Twenty-four countersunk screws sit in a ring round a robot arm's joint, and we want them hidden and kept clean.

They lie in a cylindrical seat of 177 mm diameter, 18 mm wide, whose inner edge is a step up to 180 mm. The seat runs on for 3 mm across the mating part. After that comes either a step back up to 180 mm or a 1 mm gap to a housing that turns against it; that gap must stay open. The finished surface should lie within 1 mm of flush at 180 mm.

The cover goes on by hand once the screws are tight, and comes off for service without tools. It sees splashes, dust, cleaning agents and hands, but no load. 400 a year.

Nothing has to be carried here, only covered, and the cover must come off by hand. A closed rubber ring needs no fastener: it is threaded on before the joint is made up, then stretched over the screws.

Its bore is 172 mm on a 177 mm seat, and its outside 176 mm before it is stretched. A bore of 176 mm would give 0.6 % of stretch, too little to make it grip surely: an extruded sleeve of this size varies by 1 % or more, which is 1.8 mm on that bore, so a ring at the large end would lie loose and could creep into the open gap. The 172 mm bore gives 2.9 % of stretch, and still 1.9 % with the bore 1 % large, without making it hard to lift off. The wall is 2 mm, so the stretched outside stands about 0.5 mm proud of the 180 mm step.

The band is 21 mm wide, and draws in by 0.3 mm when it is stretched. It covers the 18 mm seat and all but that 0.3 mm of the 3 mm beyond it, so the joint line between the two parts is bridged as well, and the seam next to it stays open.

EPDM stands up to water and common cleaners. The ring is cut from extruded sleeve, so a change of width costs nothing and no mould is needed for 400 a year.

The part in CadQuery (millimetres):

```python
"""Large cover band."""

import cadquery as cq

JOINT_GAP = 4
SEAM = 1
BAND_T = 1.5  # depth of the band's seat
BAND_WALL = 2
BAND_GRIP = 5  # the band's free bore is this much under its seat, so that even a large one grips

branch_d = 180
band = 18

bore = branch_d - 2 * BAND_T - BAND_GRIP  # as cut, before it is stretched onto its seat

result = (
    cq.Workplane("XY")
    .workplane(offset=-band)
    .circle(bore / 2 + BAND_WALL)
    .circle(bore / 2)
    .extrude(band + JOINT_GAP - SEAM)
)
```
